This part closes the left end of a hollow display console on the front of a laboratory instrument. The datum is the line where the console's underside meets the instrument's front wall.

- The console's face is 2 mm aluminium sheet, bent in one piece. Its outside starts 1.9 mm ahead of the wall at 264 mm height and slopes forward, 20 degrees from upright. It turns under through an R20 nose and runs back along height 0 to the wall. Without the nose, slope and underside would meet 98 mm ahead of the wall.
- The face ends 217 mm left of the middle; the finished console ends at 219 mm.
- The front wall is flat 2 mm aluminium sheet.
- No gap may let liquid in when the console is wiped with alcohol, and hands rest on its edges.
- 60 a year.

Only 2 mm lies between the end of the face and the finished width, so the cheek is a flat 2 mm sheet laid over the face's end. It is laser-cut from 5052, like its neighbours, so that it can be TIG welded to face and wall and coated with them.

Its outline is the outside line of the face: 264 mm high, with the R20 nose about 89 mm ahead of the wall. Covering the face's end, rather than sitting inside it, puts the weld on an outside corner that can be ground flush.

The outer edge along slope, nose and underside is rounded to R1.5 where hands rest. The rounding runs right up to the wall. The rear edge stays square, since it stands flat on the wall and is welded there.

CAD program (FreeCAD, mm):

```python
"""Console cheek, lying on its outer face: x runs back, y up and z toward the console's middle. The brief's datum is at x = -170, y = 12."""

import math
import FreeCAD as App
import Part
from FreeCAD import Vector

CASE_D = 340
CASE_H = 264
SHEET = 2
EDGE_R = 1.5  # blend along the welded corners
FOOT_H = 12
TOP = FOOT_H + CASE_H
CONSOLE_ANGLE = 20
NOSE_R = 20
SLOPE = math.radians(CONSOLE_ANGLE)
CONSOLE_TOP_Y = -CASE_D / 2 - SHEET * math.cos(SLOPE)


def cheek_edge():
    """The console's slope, nose and underside, drawn on past the case's front."""
    y = 10 - CASE_D / 2
    top = Vector(y, TOP + (y - CONSOLE_TOP_Y) / math.tan(SLOPE), 0)
    bottom = Vector(y, FOOT_H, 0)
    corner = Vector(CONSOLE_TOP_Y - CASE_H * math.tan(SLOPE), FOOT_H, 0)

    # the nose's arc, tangent to the slope and the underside
    half = (math.pi / 2 - SLOPE) / 2
    run = NOSE_R / math.tan(half)
    start = corner + Vector(math.sin(SLOPE), math.cos(SLOPE), 0) * run
    end = corner + Vector(run, 0, 0)
    center = end + Vector(0, NOSE_R, 0)
    middle = center - Vector(math.cos(half), math.sin(half), 0) * NOSE_R

    return Part.Face(Part.Wire([
        Part.LineSegment(top, start).toShape(),
        Part.Arc(start, middle, end).toShape(),
        Part.LineSegment(end, bottom).toShape(),
        Part.LineSegment(bottom, top).toShape(),
    ]))


cheek = cheek_edge().extrude(Vector(0, 0, SHEET))
outer_edges = [
    e for e in cheek.Edges
    if abs(e.CenterOfMass.z) < 1e-6 and e.CenterOfMass.x < -CASE_D / 2
]
cheek = cheek.makeFillet(EDGE_R, outer_edges)

# trim to the case's front and top
case_front = Part.makeBox(CASE_D, TOP, SHEET + 2, Vector(-1.5 * CASE_D, 0, -1))
cheek = cheek.common(case_front)

result = cheek
Part.show(result)
```
